A wet blast cabinet's side door needs a flat face that closes a five-sided opening onto its seals, which push outward with about 150 N; 40 a year. Measured back from the cabinet's front and up from the floor, the main seal, 20 mm wide, is centred on 126 and 1,452 mm and on 915 and 1,948 mm, its front side leaning back 15° above 1,314 mm, and a 12 mm seal runs level at 887 mm. M6 studs carry a latch outside (128 and 178 mm back, 1,242 and 1,310 mm up), a switch magnet outside (331 and 399 mm back, 1,951 mm up) and a rubber border inside (about 42 mm behind the front seal line, 1,010, 1,160, 1,340, 1,650 and 1,850 mm up), while a stiffening frame lies inside and a hinge bar starts 1,464 mm back.

The outline follows the seals. At the front, slant and top the sheet ends 18 mm outside the main seal's centreline, 8 mm beyond its rubber. Its lower edge at 880 mm just covers the lower seal, which reaches down to 881 mm. The rear edge is straight and butts against the hinge bar. That makes a sheet of 1,356 x 1,086 mm with 8 mm corners on the free edges.

It is 4 mm 304, laser-cut and left flat. The seal's 150 N over some 4.6 m is only 0.03 N/mm, so with the frame behind it the edge needs no fold. The sheet weighs about 45 kg.

Eleven 6 mm holes take press-in studs that end flush with the opposite face. This matters at the latch and the magnet: some of their studs, 128 mm back and 1,951 mm up, lie directly behind the main seal, where bolt heads would hold the rubber off and let water out.

The model, in OpenSCAD:

```openscad
// Door skin.

$fn = 96;

M6 = 6;
LEAN = 15;  // of the upper front
DOOR_FRONT = 108;
DOOR_BOTTOM = 880;
DOOR_TOP = 1966;
DOOR_KNEE = 1316;
DOOR_T = 4;
DOOR_R = 8;
STILE_Y = 1464;
BORDER_STUD_IN = 60;
BORDER_STUD_Z = [1010, 1160, 1340, 1650, 1850];
LATCH_Z = 1276;
LATCH_STUDS = [for (x = [20, 70], y = [-34, 34]) [x, y]];
SENSOR_Y = 365;
SENSOR_HOLES = 68;
MAGNET_LAP = 30;  // of the magnet's bracket on the door
eps = 0.01;

BOTH = [-1, 1];
MAGNET_STUDS = [for (side = BOTH) [SENSOR_Y + side * SENSOR_HOLES / 2, DOOR_TOP - MAGNET_LAP / 2]];
BORDER_STUDS = [for (z = BORDER_STUD_Z) [DOOR_FRONT + BORDER_STUD_IN + max(0, z - DOOR_KNEE) * tan(LEAN), z]];

// A hole from z0 to z1 at each place.
module bore(d, z0, z1, at = [[0, 0]]) {
    for (p = at)
        translate([p[0], p[1], z0 - eps])
            cylinder(d = d, h = z1 - z0 + 2 * eps);
}

// The door's five corners as (x, y), x back from the cabinet's front and y up from the floor, with the given rear edge.
function door_corners(rear) = [
    [DOOR_FRONT, DOOR_BOTTOM],
    [rear, DOOR_BOTTOM],
    [rear, DOOR_TOP],
    [DOOR_FRONT + (DOOR_TOP - DOOR_KNEE) * tan(LEAN), DOOR_TOP],
    [DOOR_FRONT, DOOR_KNEE]
];

// Rounded at the front, cut square at the stile.
module outline() {
    intersection() {
        offset(r = DOOR_R)
            offset(delta = -DOOR_R)
                polygon(door_corners(STILE_Y + 2 * DOOR_R));
        translate([DOOR_FRONT - 1, DOOR_BOTTOM - 1])
            square([STILE_Y - DOOR_FRONT + 1, DOOR_TOP - DOOR_BOTTOM + 2]);
    }
}

module skin() {
    difference() {
        linear_extrude(DOOR_T)
            outline();
        bore(M6, 0, DOOR_T, concat(BORDER_STUDS, MAGNET_STUDS));
        translate([DOOR_FRONT, LATCH_Z, 0])
            bore(M6, 0, DOOR_T, LATCH_STUDS);
    }
}

skin();
```
